- Closes the rear of a robot elbow's gear case and carries three servo motors.
- Datum: the gear case's main axis at (0, 0), Y up.
- Case face: 232 wide, from 80 below to 151 above the axis. Its opening reaches 67 mm round the axis, 36 round the upper motor's axis and 38 round the lower two.
- Motor axes: (0, 90) and (±58.0, −15.5), true to the gears.
- Each motor: 100 mm square flange, 95 spigot 3 long, four 9 mm holes on a 115 circle, 4.7 kg, 9.6 N m peak. It is exchanged from outside with its pinion, up to 60 across.
- A ball bearing 28 outside, 8 wide, sits on the main axis at the gear side; its outer ring must be free to slide.
- Grease inside, dusty hall outside. Pinion lengths will follow the plate.
- 300 a year.

Gear centres depend on this plate, so the three motor seats and the bearing seat must be true to each other. Milling from 6061-T6 plate does this in two set-ups, and at 300 a year no casting pattern is needed.

The plate is 16 thick. That gives the M8 motor screws two diameters of thread, and leaves 6 mm of metal behind the middle of the bearing pocket, and 3 where two motor seats reach over its edge. The pocket is 9 deep for an 8 mm bearing, so the ring can float 1 mm.

Each motor sits in a 95 seat 4 deep. Behind it a 74 opening lets the 60 mm pinion through, so a motor comes off while the plate stays on.

Eight M6 screws follow the rim outside the case's opening. Their heads are sunk 7 mm because the lower four reach under the motor flanges. Two reamed 6 mm holes, 164 apart, locate the plate on the case. The outline follows the case face, and the outside is painted.

Flange sealant closes the case joint and the three motor joints. Six of the twelve M8 holes, two for each motor, come out inside the case's opening. Grease would creep out along dry threads there, so these six screws go in with thread sealant. Whoever exchanges a motor cleans its joint and threads, and renews both sealants.

The model, in build123d:

```python
"""Motor plate."""

import math
from collections import namedtuple
from build123d import *

LEAD_IN = 0.5
EASE, FLOAT = 0.01, 1  # over the bearing's outside, so that its outer ring slides in the H7 bore; the room beside that ring
PITCH = {3: 0.5, 4: 0.7, 5: 0.8, 6: 1, 8: 1.25, 10: 1.5, 12: 1.75, 16: 2, 18: 1.5, 20: 2.5}  # M18 has a fine pitch
CLEARANCE = {3: 3.4, 4: 4.5, 5: 5.5, 6: 6.6, 8: 9, 10: 11, 12: 13.5, 16: 17.5, 20: 22}
HEAD_SEAT = {4: 8, 5: 10, 6: 11, 8: 15, 10: 18, 12: 20, 16: 26, 20: 40}
Bearing = namedtuple("Bearing", "bore outside width")
B6001 = Bearing(12, 28, 8)
Pattern = namedtuple("Pattern", "circle count size")
Motor = namedtuple("Motor", "label square plate spigot nose screws frame cap_d cap shaft reach shoulder end_screw kg socket", defaults=[23])
WRIST_MOTOR = Motor("AC servo motor 1 kW 400 V 3.2 Nm, 100 flange, 24 V brake, absolute encoder, PTC thermal protector", 100, 10, 95, 3, Pattern(115, 4, 8), 140, 74, 38, 19, 40, 5, 6, 4.7)
Gear = namedtuple("Gear", "module teeth")
J4_PINION, J4_WHEEL = Gear(1.5, 38), Gear(1.5, 82)
J5_PINION, J5_WHEEL = Gear(1.5, 28), Gear(1.5, 52)
J6_PINION, J6_WHEEL = Gear(1.5, 33), Gear(1.5, 47)
LID_T = 16
CASE_OUTLINE = [(0, -80, 200), (116, -75, 16), (116, 56, 30), (60, 148, 20), (0, 151, 200), (-60, 148, 20), (-116, 56, 30), (-116, -75, 16)]
SIDE_MOTOR_DROP = 15  # degrees below the level of the gear case's main axis


def polar(r, angle):
    return r * math.cos(math.radians(angle)), r * math.sin(math.radians(angle))


def centres(a, b):
    return a.module * (a.teeth + b.teeth) / 2


def outline(points, plane=Plane.XY):
    """A closed outline; a third number rounds that corner."""
    with BuildSketch(plane) as sketch:
        Polygon(*[p[:2] for p in points], align=None)
        for x, y, r in (p for p in points if len(p) > 2):
            fillet(sketch.vertices().sort_by_distance((x, y, 0))[0], r)
    return sketch.sketch


def turned(points, plane=Plane.XY, mode=Mode.ADD):
    """Revolves a profile (r, z) about the plane's normal."""
    return revolve(outline(points, Plane(plane.origin, plane.x_dir, -plane.y_dir)), Axis(plane.origin, plane.z_dir), mode=mode)


def level(z, x=0, y=0):
    return Plane((x, y, z))


def ring(plane, pattern, first=None):
    """The points of a screw circle; without first, they straddle the plane's X."""
    circle, count = pattern[:2]
    return [plane.from_local_coords(polar(circle / 2, (180 / count if first is None else first) + 360 * k / count)) for k in range(count)]


Holes = namedtuple("Holes", "name out points steps")
UP = Vector(0, 0, 1)
DOWN = Vector(0, 0, -1)


def tapped_through(size, depth):
    return [("tap", size, depth + 2 * PITCH[size]), ("drill", size - PITCH[size], depth + 4 * PITCH[size])]


def clear(size, depth, seat=0):
    return [("spot", HEAD_SEAT[size], seat)] * bool(seat) + [("drill", CLEARANCE[size], depth + 1)]


def reamed(d, depth, deeper=1.5):
    return [("ream", d, depth), ("drill", d - 0.2, depth + deeper)]


def seat(d, depth):
    return [("seat", d, depth)]


def cut_holes(*table):
    for holes in table:
        (how, d, _), z = holes.steps[0], 0
        points = [(0, 0)] + [(d / 2 + LEAD_IN, 0)] * (how == "seat")
        for k, (_, d, depth) in enumerate(holes.steps):
            points += [(d / 2, -z - LEAD_IN * (k == 0 and how == "seat")), (d / 2, -depth)] * (depth > z)
            z = depth
        cutter = turned(points + [(0, -z)], mode=Mode.PRIVATE)
        with Locations(*mouths(holes)):
            add(cutter, mode=Mode.SUBTRACT)


def mouths(holes, lift=0):
    """Where a screw or pin stands in each hole: lift above the mouth."""
    return [Plane(Vector(p) + holes.out * lift, z_dir=holes.out).location for p in holes.points]


J4_MOTOR_AT, J5_MOTOR_AT, J6_MOTOR_AT = (centres(J4_PINION, J4_WHEEL), 90), (centres(J5_PINION, J5_WHEEL), -SIDE_MOTOR_DROP), (centres(J6_PINION, J6_WHEEL), 180 + SIDE_MOTOR_DROP)
MOTOR_POINTS = [polar(*at) for at in (J4_MOTOR_AT, J5_MOTOR_AT, J6_MOTOR_AT)]
LID_SCREWS = [(side * x, y) for x, y in ((60, 110), (104, 46), (80, -67), (38, -68)) for side in (1, -1)]
LID_DOWELS = [(82, 76), (-82, 76)]
LID_MOTOR_SEATS = Holes("motor seats", DOWN, [(*p, 0) for p in MOTOR_POINTS], seat(WRIST_MOTOR.spigot, 4) + [("mill", 74, LID_T + 1)])
LID_MOTOR_HOLES = Holes("motor screws", DOWN, [q for p in MOTOR_POINTS for q in ring(level(0, *p), WRIST_MOTOR.screws)], tapped_through(8, LID_T))  # six come out in the grease: their screws get thread sealant
LID_HOLES = Holes("plate screws", DOWN, [(*p, 0) for p in LID_SCREWS], clear(6, LID_T, 7))
LID_DOWEL_HOLES = Holes("dowels", UP, [(*p, LID_T) for p in LID_DOWELS], reamed(6, LID_T + 1))
LID_BEARING_SEAT = Holes("inner shaft bearing", UP, [(0, 0, LID_T)], seat(B6001.outside + EASE, B6001.width + FLOAT) + [("mill", 22, B6001.width + 2)])

with BuildPart() as part:
    extrude(outline(CASE_OUTLINE), LID_T, dir=UP)
    cut_holes(LID_MOTOR_SEATS, LID_MOTOR_HOLES, LID_HOLES, LID_DOWEL_HOLES, LID_BEARING_SEAT)

result = part.part
```
